- The moving blade of anvil loppers: it swings 45° and presses its edge onto a soft metal bed.
- Datum: the tool's centre line at the height of the blade's pivot; x right, y up, in mm.
- Pivot at (-20, 0), push link at (-5, -57.5), both on 10.35 mm bolt shoulders.
- Between the bolt heads and the plates behind there is 5.15 mm.
- Bed: an arc of 52 mm radius about (-46, 55.5), 4 mm wide between toothed rims. Its middle lies 1.2 mm in front of the blade's rear face.
- Load in a rated cut: 4 kN on the edge, 60 mm from the pivot, and 4.8 kN from the link; 1.7 times as much in misuse.
- Wet wood, sap and grit; users rehone it.
- The maker can plate but has no vacuum coating.
- Yearly need: 40,000.

An edge that meets hard wood and grit needs hardness, while the body behind it takes 240 N·m of bending. 42CrMo4 at 54 HRC serves both, with hard chrome against wear and sap. Steel this hard takes up hydrogen in the chrome bath and can crack later under load, so the blades go into the oven within four hours of plating, for 24 hours at 190 °C, and are tempered hotter than that beforehand.

The blade is blanked from 5 mm plate and its two pivots are reamed to 10.5 mm. The edge is the bed's own 52 mm arc, so it lands along its length and not at one point. It lies 1.2 mm from the rear face, over the middle of the bed.

A bevel 23 mm wide on the front thins the blade gently, which eases it through the wood. It is ground to a 1.5 mm land before hardening, so that no thin edge goes through the quench. Honing at 12.5° from each side then makes a 25° edge.

The bevels run out at the heel in a 3 mm radius. Tension is highest there, an estimated 520 MPa in the rated cut, and a square step would raise it.

The model, in FreeCAD:

```python
"""Blade."""

import FreeCAD as App
import Part
from FreeCAD import Vector
from math import copysign, cos, radians, sin, tan

PLATE = 5
A = (-20, 0)
B = (-5, -57.5)
PIVOT_HOLE = 10.5
EDGE_CENTRE, EDGE_R = (-46, 55.5), 52
BEVEL_FROM, BEVEL_TO, BEVEL_WIDTH, RUN_OUT_R = -38.5, 75, 23, 3  # the bevels run out in a radius at the heel, past the anvil's bed
EDGE_Z, EDGE_LAND, HONED_LAND, HONE_ANGLE = 1.2, 0.6, 0.06, 12.5
BEVEL_RISE = (PLATE - EDGE_Z - EDGE_LAND / 2) / BEVEL_WIDTH


def polar(centre, radius, angle):
    return centre[0] + radius * cos(radians(angle)), centre[1] + radius * sin(radians(angle))


def tangent_corner(centre, radius, angle, half_turn, fillet):
    """Where two tangents to a circle meet."""
    return (*polar(centre, radius / cos(radians(half_turn)), angle), fillet)


EDGE = (EDGE_CENTRE, EDGE_R)
BLADE = [tangent_corner(*EDGE, -39, 3, 2.5), tangent_corner(*EDGE, 5, 41, EDGE_R), tangent_corner(*EDGE, 49, 3, 1.5),
         (-24.5, 86, 22), (-40, 8, 12), (-12.8, -71.8, 11.5), (8.6, -66.5, 11.5)]


def fillet_at(shape, point, radius):
    """Fillet the edge whose middle is nearest to the point."""
    edge = min(shape.Edges, key=lambda e: e.CenterOfMass.distanceToPoint(point))
    return shape.makeFillet(radius, [edge])


def plate(corners, holes, diameter):
    points = [Vector(x, y, 0) for x, y, _ in corners]
    blank = Part.Face(Part.makePolygon(points + points[:1])).extrude(Vector(0, 0, PLATE))
    for x, y, radius in corners:
        blank = fillet_at(blank, Vector(x, y, PLATE / 2), radius)
    for x, y in holes:
        blank = blank.cut(Part.makeCylinder(diameter / 2, PLATE, Vector(x, y, 0)))
    return blank


def ground(z, rise):
    """What the wheel takes off along the edge: a bevel that rises from z, and runs out at the heel in the wheel's corner radius."""
    floor = [(EDGE_R - inward, z + inward * rise) for inward in (-RUN_OUT_R, BEVEL_WIDTH + RUN_OUT_R)]
    outline = floor + [(r, height + copysign(PLATE, rise)) for r, height in floor[::-1]]
    points = [Vector(*polar(EDGE_CENTRE, r, BEVEL_FROM), height) for r, height in outline]
    section = Part.Face(Part.makePolygon(points + points[:1]))
    heel = Vector(*polar(EDGE_CENTRE, EDGE_R - BEVEL_WIDTH / 2, BEVEL_FROM), z + rise * BEVEL_WIDTH / 2)
    bevel = section.revolve(Vector(*EDGE_CENTRE, 0), Vector(0, 0, 1), BEVEL_TO - BEVEL_FROM)
    return fillet_at(bevel, heel, RUN_OUT_R)


slope = tan(radians(HONE_ANGLE))
blade = plate(BLADE, [A, B], PIVOT_HOLE)
# The wide bevel on the front, and the edge, honed from both sides
for land, rise in ((EDGE_LAND, BEVEL_RISE), (HONED_LAND, slope), (-HONED_LAND, -slope)):
    blade = blade.cut(ground(EDGE_Z + land / 2, rise))

result = blade
Part.show(result)
```
